- Front cover of a gripper's electronics housing, holding the plug and a small circuit board. It must lie flush and seal.
- Datum: its outer face, midway between its four M2.5 screws at x ±25.5, y ±21 mm. Button heads 4.7 mm across, 1.4 mm high.
- Housing face: 70 mm wide, from y −32 to +35.
- Window behind: 43 × 39 mm, centred at y = 1, with a gasket 2.1 mm wide round it.
- Earth thread M3 in the housing at (0, 25.5), to be reached from outside.
- Plug with M16 shank at (0, −7.5), nut behind. Service button at (0, 13.5) under an M10 × 1 screw plug. Three 2.5 mm light pipes at x = 14, y = −3.5, 3.5 and 10.5.
- Board: front face 11 mm behind the datum, M2.5 screws at (−15, 14.5) and (16, −13).
- 40 covers a year, dry room.

The plate is 58 × 48.5 mm and 4 mm thick. That covers window, gasket and screws, and gives the M10 plug four turns of thread. The housing gets a matching recess, so the face ends flush.

The earth thread lies above the gasket, where a hole can't open the sealed room. It is also above the plate's straight edge at y = 24.25. A crest, 16 mm wide at the top, rises 5 mm there to surround the hole.

Two posts, 6 mm thick and 7 mm high, reach the board 11 mm behind the face. They stand in opposite corners, clear of the plug's nut. They are milled from the same block as the plate, so no loose spacers are needed behind a sealed wall.

The screw heads sink into 2 mm counterbores and leave 2 mm of metal under them. At forty a year the piece is milled from 7075. Anodising covers the alloy's zinc and copper in the dry room.

The model, in CadQuery:

```python
"""Cover."""

import cadquery as cq

PITCH = {2: 0.4, 2.5: 0.45, 3: 0.5, 4: 0.7, 5: 0.8, 6: 1, 10: 1, 16: 1.5}
CORE = {2: 1.6, 2.5: 2.05, 3: 2.5, 4: 3.3, 5: 4.2, 10: 9}
CLEAR = {2: 2.4, 2.5: 2.9, 3: 3.4, 4: 4.5}
CHIP_ROOM = 1.6  # pitches of tap drill under a blind thread
COVER_W = 58
COVER_H = 48.5
COVER_R = 3
COVER_T = 4
CREST_W, CREST_FOOT, CREST_H, CREST_R = 16, 30, 5, 5
COVER_SCREWS = [(sx * 25.5, sz * 21) for sx in (-1, 1) for sz in (-1, 1)]
COVER_HEAD_D = 5
COVER_HEAD_H = 2
PLUG_AT, CAP_AT, TERMINAL_AT = (0, -7.5), (0, 13.5), (0, 25.5)
LED_X, LED_Y, LED_PITCH, LED_D = 14, 3.5, 7, 2.5
LEDS = [(LED_X, LED_Y + k * LED_PITCH) for k in (-1, 0, 1)]
PLUG_HOLE = 16.2
CAP_THREAD = 10
POSTS, POST_D, POST_H, POST_THREAD = [(-15, 14.5), (16, -13)], 6, 7, 5.5


def both_sides(half):
    """Corners of an outline that is symmetric in x, from those of its right half."""
    return [*half, *((-x, y) for x, y in reversed(half))]


def blind_thread(size, depth):
    """The thread and its tap drill, up from the ends of the posts."""
    ends = cq.Workplane("XY", origin=(0, 0, -COVER_T - POST_H)).pushPoints(POSTS)
    thread = ends.circle(size / 2).extrude(depth)
    drill = ends.circle(CORE[size] / 2).extrude(depth + CHIP_ROOM * PITCH[size], combine=False)
    return thread.union(drill)


def cover_corners():
    half = [
        (COVER_W / 2, -COVER_H / 2),
        (COVER_W / 2, COVER_H / 2),
        (CREST_FOOT / 2, COVER_H / 2),
        (CREST_W / 2, COVER_H / 2 + CREST_H),
    ]
    return both_sides(half)


crest = cq.selectors.BoxSelector(
    (-CREST_FOOT / 2 - 1, COVER_H / 2 - 1, -COVER_T - 1),
    (CREST_FOOT / 2 + 1, COVER_H / 2 + CREST_H + 1, 1),
)

plate = (
    cq.Workplane("XY")
    .polyline(cover_corners())
    .close()
    .extrude(-COVER_T)
    .edges("|Z and (<X or >X)")
    .fillet(COVER_R)
    .edges("|Z")
    .edges(crest)
    .fillet(CREST_R)
)

posts = (
    cq.Workplane("XY", origin=(0, 0, -COVER_T))
    .pushPoints(POSTS)
    .circle(POST_D / 2)
    .extrude(-POST_H)
)

part = plate.union(posts).cut(blind_thread(2.5, POST_THREAD))

holes = (
    cq.Workplane("XY")
    .pushPoints(COVER_SCREWS)
    .circle(COVER_HEAD_D / 2)
    .extrude(-COVER_HEAD_H)
)
part = part.cut(holes)

for points, diameter in [
    (COVER_SCREWS, CLEAR[2.5]),
    ([PLUG_AT], PLUG_HOLE),
    ([CAP_AT], CAP_THREAD),
    ([TERMINAL_AT], CLEAR[3]),
    (LEDS, LED_D),
]:
    part = part.cut(cq.Workplane("XY").pushPoints(points).circle(diameter / 2).extrude(-COVER_T))

result = part
```
